This part bolts a small servo motor to its machine and carries the front bearing. Datum: mounting face and shaft axis, z backwards, angles from horizontal.

- Machine: 80 mm square face, pilot 70 h7 x 3 high, four M6 screws on a 90 circle at 45°, heads behind the face.
- Bearing: 35 x 11, from z 1.5, a 0.2 shim ahead of it. It brings 390 N radially and 158 N forwards.
- Circlip ahead of the bearing: 21.5 across, from z 0. The shaft is 15 across there.
- Clamp plate behind the bearing: three M2.5 threads on a 43 circle, first at 90°, in 4 mm collars 1.1 high pointing forwards. Screws enter from the front, with sealant under their heads; heads 2.1 high stay behind the pilot's end.
- Frame: from z 12, bore 73, 1 mm O-ring. Four M3 bolts on an 82 circle, first at 30°, end at z 1.3.
- Winding: its potted end, up to 67.2 across, reaches forward to z 12.8. Outside that, resin fills the frame's bore from z 15.7.

IP55, 100 °C, 20,000 a year.

Bearing seat, pilot and frame spigot must share one axis, while the rest is pockets and ribs. At 20,000 a year that suits a die casting in A380, turned on both sides with 0.5 to 0.8 mm of stock.

The plate is 8 mm thick, and behind it the neck is relieved at the corners for the M6 heads. A 3 mm recess in the pilot takes the clamp screws: their heads end 1.2 mm below its front. The central boss moves the front wall forward and leaves a room 29 mm across for the circlip.

Behind, a 42 mm hub with a 35.01 mm bore holds the bearing. Its face stops 0.05 mm short of the bearing, so the clamp plate presses on the ring. Six ribs join hub and rim. They rise from a floor at z 2.5 and end at z 9, ahead of the winding.

The spigot is 72.98 mm across, with a groove 0.8 mm deep that squeezes the cord by about a fifth. The M3 bolts find 5.8 mm of thread and use 4.5 mm.

The model, in CadQuery:

```python
"""Front flange."""

import math
import cadquery as cq

SQUARE = 80
RELIEF = 25  # from the axis to the walls of the corner reliefs
RELIEF_R = 8
EDGE_R = 2
FLANGE_L = 12
TIE_R = 41  # circle of the M3 tie bolts and of the four blind pockets between them
TIE_ANGLE = 30
COVER_SCREW_ANGLE = 90 - TIE_ANGLE
M25_CLEAR = 2.9
LEAD_IN = 0.4
SLIP = 0.02  # play of a spigot in its bore
DRAFT = 1
CORE_DRAFT = 2
STOCK = 0.5  # left for turning
GATE_STOCK = 0.8  # left on the face at the parting
RIBS = 6
RIB_W = 2.2
RIB_ANGLE = 30
RIB_FILLET = 0.6
PLATE_T = 8
CORNER_R = 7
PILOT_D = 69.99
PILOT_H = 3
MOUNT_PCD = 90
MOUNT_HOLE = 7
RECESS_D = 49.5
RECESS_R = 1
BOSS_D = 37
BOSS_H = 2.5
BOSS_R = 2
BOSS_LAND_D, BOSS_LAND_H = 30, 0.3
BOSS_BORE = 20
BOSS_WALL = 1.9
BOSS_ROOM_D = 29
RETAINER_R = 21.5  # circle of the holding plate's screws
RETAINER_ANGLE = 90
RETAINER_SINK_D = 5.4
RETAINER_SINK = 0.3
FLANGE_FLOOR = 2.5
FLANGE_HUB_D = 42
FLANGE_RIM_D = 67.4
FLANGE_RIB_TOP = 9
SCREW_BOSS_D = 7
EAR_POCKET_D = 5
TIE_THREAD_L = 5.8
FRONT_SEAT_D = 73
SPIGOT_L = 3.3
GROOVE_W = 1.3
GROOVE_DEPTH = 0.8
GROOVE_AT = 0.7  # from the spigot's shoulder
FRONT_BEARING = (15, 35, 11, 21.4, 29.6, 6)  # 6202-2RSL
FRONT_BEARING_AT = 1.5
FRONT_BORE = FRONT_BEARING[1] + 0.01  # H7
HUB_END = FRONT_BEARING_AT + FRONT_BEARING[2]
RING_PROUD = 0.05  # the holding plate presses on the outer ring
SHIM_T = 0.2  # chosen from 0.2, 0.25 and 0.3 to suit the bearing's width
HOLDER_COLLAR_H = 1.1
HOLDER_POCKET_D = 4.5


def lean(length, degrees):
    return length * math.tan(math.radians(degrees))


def polar(radius, degrees):
    return radius * math.cos(math.radians(degrees)), radius * math.sin(math.radians(degrees))


def turned(point, degrees):
    c, s = polar(1, degrees)
    return point[0] * c - point[1] * s, point[0] * s + point[1] * c


def outline(corners):
    """A closed sketch through corners (u, v) or (u, v, radius)."""
    sketch = cq.Sketch().face(cq.Wire.makePolygon([cq.Vector(c[0], c[1], 0) for c in corners], close=True))
    for u, v, radius in (c for c in corners if len(c) == 3):
        sketch = sketch.vertices(cq.selectors.NearestToPointSelector((u, v, 0))).fillet(radius).reset()
    return sketch


def revolved(corners):
    """A half section on the XZ plane, revolved about z."""
    return cq.Workplane("XZ").placeSketch(outline(corners)).revolve(360, (0, 0, 0), (0, 1, 0))


def drafted(sketch, z, height):
    """A flat sketch pulled up from z, with sides that lean in."""
    return cq.Workplane("XY", origin=(0, 0, z)).placeSketch(sketch).extrude(height, taper=DRAFT)


def ring(shape, radius, count, angle, z=0):
    """Copies of a shape, evenly spaced on a circle at height z."""
    return (
        cq.Workplane("XY", origin=(0, 0, z))
        .polarArray(radius, angle, 360, count)
        .eachpoint(lambda place: shape.moved(place), True)
    )


def quarter_turns(points):
    return [(*turned(p, 90 * k), *p[2:]) for k in range(4) for p in points]


def body_outline():
    """The square with four corner reliefs that all housing pieces share."""
    half = SQUARE / 2
    return outline(quarter_turns([(half, RELIEF, EDGE_R), (RELIEF, RELIEF, RELIEF_R), (RELIEF, half, EDGE_R)]))


def spigot_waste(diameter, shoulder, way):
    """What is turned away round a spigot with its O-ring groove; way: 1 if it points to +z."""
    r, far = (diameter - SLIP) / 2, SQUARE
    steps = [(far, 0), (r, 0), (r, GROOVE_AT), (r - GROOVE_DEPTH, GROOVE_AT), (r - GROOVE_DEPTH, GROOVE_AT + GROOVE_W), (r, GROOVE_AT + GROOVE_W),
             (r, SPIGOT_L - LEAD_IN), (r - LEAD_IN, SPIGOT_L), (r - 5, SPIGOT_L), (r - 5, SPIGOT_L + 2), (far, SPIGOT_L + 2)]
    return revolved([(u, shoulder + way * v) for u, v in steps])


def cored_hole(mouth, depth):
    """What a tapered, round-edged core pin leaves, from z = 0 up or down."""
    return revolved([(0, 0), (mouth / 2, 0), (mouth / 2 - lean(abs(depth), CORE_DRAFT), depth, 0.5), (0, depth)]).val()


def is_rib_root(edge):
    """Whether an edge is one of the sharp inside edges of the ribbed pocket."""
    middle = edge.positionAt(0.5)
    if not FLANGE_HUB_D / 2 - 2 < math.hypot(middle.x, middle.y) < FLANGE_RIM_D / 2 + 1:
        return False
    if not FLANGE_FLOOR - 1 < middle.z < HUB_END + STOCK - 1:
        return False
    kind = edge.geomType()
    if kind == "LINE":  # along the floor, not along the top of a rib
        return middle.z < FLANGE_FLOOR + 0.1
    if kind == "CIRCLE":  # at the end of a rib's top or round a screw boss
        return middle.z > FLANGE_RIB_TOP - 0.1 or SCREW_BOSS_D / 2 - 0.3 < edge.radius() < SCREW_BOSS_D
    return True


def flange_casting():
    top, pilot, recess, boss, land = FLANGE_L + SPIGOT_L + STOCK, PILOT_D / 2 + STOCK, RECESS_D / 2, BOSS_D / 2, BOSS_LAND_D / 2
    hub, rim, spigot, seat = FLANGE_HUB_D / 2, FLANGE_RIM_D / 2, FRONT_SEAT_D / 2 + STOCK, FRONT_BEARING_AT - SHIM_T + STOCK
    hub_top, face, room, bore = HUB_END + STOCK, -PILOT_H - STOCK, BOSS_WALL - BOSS_H, FRONT_BEARING[1] / 2 - STOCK
    casting = drafted(outline(quarter_turns([(SQUARE / 2, SQUARE / 2, CORNER_R)])), -GATE_STOCK, GATE_STOCK + PLATE_T)
    casting = casting.union(drafted(body_outline(), -GATE_STOCK, GATE_STOCK + FLANGE_L + STOCK))
    # Pilot and spigot
    casting = casting.union(revolved([(0, face), (pilot, face), (pilot + 0.1, -GATE_STOCK, RIB_FILLET), (pilot + 1, -GATE_STOCK), (pilot + 1, 0), (0, 0)]))
    casting = casting.union(revolved([(0, FLANGE_L), (spigot + 1, FLANGE_L), (spigot + 1, FLANGE_L + STOCK), (spigot + 0.1, FLANGE_L + STOCK, RIB_FILLET),
                                      (spigot, top), (0, top)]))
    # Recess round the centre boss and its raised land
    casting = casting.cut(revolved([(0, face), (0, -BOSS_H - BOSS_LAND_H), (land - 0.1, -BOSS_H - BOSS_LAND_H), (land, -BOSS_H), (boss - 0.15, -BOSS_H, BOSS_R),
                                    (boss, 0, 0.4), (recess - 0.2, 0, RECESS_R), (recess, face)]))
    # Pocket between hub and rim, with ribs and screw bosses
    casting = casting.cut(revolved([(0, top), (0, hub_top), (hub - lean(hub_top - FLANGE_FLOOR, CORE_DRAFT), hub_top), (hub, FLANGE_FLOOR, 1.5),
                                    (rim, FLANGE_FLOOR, 1.5), (rim + lean(top - FLANGE_FLOOR, CORE_DRAFT), top)]))
    ribs = (
        cq.Workplane("XY", origin=(0, 0, FLANGE_FLOOR))
        .polarArray((hub + rim) / 2, RIB_ANGLE, 360, RIBS)
        .rect(rim - hub + 3, RIB_W + 0.4)
        .extrude(FLANGE_RIB_TOP - FLANGE_FLOOR, taper=CORE_DRAFT)
    )
    screw_boss = cq.Solid.makeCone(SCREW_BOSS_D / 2 + 0.2, SCREW_BOSS_D / 2 - 0.2, hub_top - FLANGE_FLOOR)
    casting = casting.union(ribs).union(ring(screw_boss, RETAINER_R, 3, RETAINER_ANGLE, FLANGE_FLOOR))
    casting = casting.edges().filter(is_rib_root).fillet(RIB_FILLET)
    # Cored bearing seat, shaft hole, mounting holes, and pockets for the collars and in the ears
    casting = casting.cut(revolved([(0, face), (BOSS_BORE / 2 - STOCK, face), (BOSS_BORE / 2 - STOCK + 0.15, room), (BOSS_ROOM_D / 2 - 0.1, room, 0.8),
                                    (BOSS_ROOM_D / 2, seat), (bore - 0.25, seat, 0.8), (bore + 0.15, hub_top), (0, hub_top)]))
    mount_core = cq.Solid.makeCone(MOUNT_HOLE / 2 - 0.6, MOUNT_HOLE / 2 - 0.25, PLATE_T + GATE_STOCK)
    casting = casting.cut(ring(mount_core, MOUNT_PCD / 2, 4, 45, -GATE_STOCK))
    casting = casting.cut(ring(cored_hole(HOLDER_POCKET_D, -2 * STOCK - HOLDER_COLLAR_H), RETAINER_R, 3, RETAINER_ANGLE, hub_top))
    for floor, angle in ((FLANGE_FLOOR, COVER_SCREW_ANGLE), (TIE_THREAD_L, TIE_ANGLE)):
        casting = casting.cut(ring(cored_hole(EAR_POCKET_D, floor - FLANGE_L - STOCK), TIE_R, 4, angle, FLANGE_L + STOCK))
    return casting


pilot, bore, seat, face, far = PILOT_D / 2, FRONT_BORE / 2, FRONT_BEARING_AT - SHIM_T, HUB_END - RING_PROUD, SQUARE
flange = flange_casting()
# Mounting face and pilot
flange = flange.cut(revolved([(far, 0), (pilot, 0, 0.2), (pilot, LEAD_IN - PILOT_H), (pilot - LEAD_IN, -PILOT_H), (RECESS_D / 2 + LEAD_IN, -PILOT_H),
                              (RECESS_D / 2 - LEAD_IN, LEAD_IN * 2 - PILOT_H), (RECESS_D / 2 - LEAD_IN, -2 * PILOT_H), (far, -2 * PILOT_H)]))
# Spigot, hub face and bearing seat
flange = flange.cut(spigot_waste(FRONT_SEAT_D, FLANGE_L, 1))
flange = flange.cut(revolved([(0, -PILOT_H), (BOSS_BORE / 2, -PILOT_H), (BOSS_BORE / 2, seat), (bore, seat, 0.2), (bore, face - LEAD_IN), (bore + LEAD_IN, face),
                              (RETAINER_R + SCREW_BOSS_D, face), (RETAINER_R + SCREW_BOSS_D, face + 2), (0, face + 2)]))
# Holes drilled from the mounting face; seen from there, angles run the other way
below = cq.Workplane(cq.Plane(origin=(0, 0, 0), xDir=(1, 0, 0), normal=(0, 0, -1)))
flange = (
    flange.copyWorkplane(below)
    .polarArray(MOUNT_PCD / 2, -45, 360, 4)
    .cskHole(MOUNT_HOLE, MOUNT_HOLE + 2 * LEAD_IN, 90)
)
flange = (
    flange.copyWorkplane(below)
    .polarArray(TIE_R, -TIE_ANGLE, 360, 4)
    .cskHole(3, 3 + 2 * LEAD_IN, 90)
)
flange = (
    flange.copyWorkplane(below.workplane(offset=RETAINER_SINK))
    .polarArray(RETAINER_R, -RETAINER_ANGLE, 360, 3)
    .cboreHole(M25_CLEAR, RETAINER_SINK_D, 2 * RETAINER_SINK)
)

result = flange
```
